A lid for the connector hood of a motor, opened for service and otherwise tight to IP65. Datum: the seam plane, x forward from the middle of the hood's neck.
- Tray below: 41 wide from x = 17 to 31.4, narrowing to 32 at x = -17.7.
- Posts: 6 mm across with M3 threads, at x = -12.5 (top 3.0 above the seam) and x = 22 (top 6.1 above).
- Front: the tray's bulkhead rises 9.0 above the seam and 38 wide, from x = 27.8 to 31.4, with a lower step behind it, 8.45 above the seam. A sealing cord 1 wide runs round the rim and over that step, and wants 0.3 of squeeze at the rim. Over the step it lies from x = 26.6 to 27.8, and its free top is 9.45 above the seam.
- Screws: M3 x 10 countersunk, heads 6.72, each with an O-ring 3 x 1.
- Leads loop up to 5 above the seam at x = -1.
- Top no higher than 12.
- 20,000 a year.

The lid is open below and has no undercut, so it is a simple zinc die casting parted at its seam, with 2 mm walls and nickel plating to match a metal hood. The roof falls from 10.5 mm at the front to 6.2 at the tail. At x = -1 that still leaves more than 6 mm inside for the leads.

Over the bulkhead the wall thins to a 1.3 mm brow, 5.4 mm long, which clears the tray by 0.2 mm and covers the sealing cord. Its underside is at 9.2 mm, so it squeezes the cord on the step by 0.25 mm.

Inside, two conical bosses come down on the posts. They stop the lid metal to metal, so the screws can't crush the cord beyond its 0.3 mm. The rear screw would break out of the sloping roof, so it gets a level pad at 7.4 mm. Both countersinks are 7 mm wide and cast in, each with a 5 mm seat below for the O-ring.

The part in CadQuery (millimetres):

```python
"""Hood shell."""

import cadquery as cq

CORE_DRAFT = 3
HOOD_REAR, HOOD_KNEE, HOOD_FRONT = -17.7, 17, 31.4
HOOD_BARREL = (20.5, 10.5, 10, 9.5)  # half width, height over the seam, depth under it, corner radius
HOOD_TAIL = (16, 6.2, 5.6, 4.2)
HOOD_TAIL_R, HOOD_KNEE_R, HOOD_NOSE_R = 3.8, 20, 0.4
HOOD_SCREWS = [(-12.5, 7.4), (22, 10.5)]
HOOD_PAD_W = 8.2
HOOD_SINK_D = 7
HOOD_GLAND_D = 5
HOOD_GLAND_DEPTH = 2.4
HOOD_WALL = 2
HOOD_BROW = 1.3
BULKHEAD_T = 5.4
POST_D = 6
POST_DROP = 4.4


def hood_section(x, sizes, inset=0):
    half, over, under, radius = (size - inset for size in sizes)
    section = cq.Sketch().rect(2 * half, over + under).vertices().fillet(radius)
    return section.moved(cq.Location(cq.Vector(0, (over - under) / 2, x)))


def hood_form(inset=0):
    """The closed wedge, or the room so far inside it."""
    form = (
        cq.Workplane("YZ")
        .placeSketch(
            hood_section(HOOD_REAR + inset, HOOD_TAIL, inset),
            hood_section(HOOD_KNEE, HOOD_BARREL, inset),
            hood_section(HOOD_FRONT, HOOD_BARREL, inset),
        )
        .loft(ruled=True)
    )
    form = form.edges().filter(lambda e: abs(e.Center().x - HOOD_KNEE) < 0.1).fillet(HOOD_KNEE_R - inset)
    form = form.faces("<X").edges().fillet(HOOD_TAIL_R - inset)
    if not inset:
        form = form.faces(">X").edges().fillet(HOOD_NOSE_R)
    return form


pad_x, pad_top = HOOD_SCREWS[0]
# level pad for the rear screw, which runs out into the slope
pad = (
    cq.Workplane("XY", origin=(pad_x + HOOD_PAD_W / 2, 0, pad_top))
    .slot2D(2 * HOOD_PAD_W, HOOD_PAD_W)
    .extrude(-3, taper=-CORE_DRAFT)
)
# the brow lies over the base's bulkhead
brow = (
    cq.Workplane("YZ")
    .placeSketch(hood_section(HOOD_FRONT, HOOD_BARREL, HOOD_BROW))
    .extrude(-BULKHEAD_T)
)
shell = (
    hood_form()
    .union(pad)
    .cut(hood_form(HOOD_WALL))
    .cut(brow)
    .intersect(cq.Workplane("XY").box(100, 100, 50, centered=(True, True, False)))
)
for x, top in HOOD_SCREWS:
    post = cq.Solid.makeCone(POST_D / 2, POST_D / 2 + 1, POST_DROP - 1, pnt=cq.Vector(x, 0, top - POST_DROP))
    shell = (
        shell.union(cq.Workplane(obj=post))
        .copyWorkplane(cq.Workplane("XY", origin=(x, 0, top)))
        .pushPoints([(0, 0)])
        .cskHole(2 * 1.7, HOOD_SINK_D, 90, depth=POST_DROP)
        .pushPoints([(0, 0)])
        .hole(HOOD_GLAND_D, HOOD_GLAND_DEPTH)
    )

result = shell
```
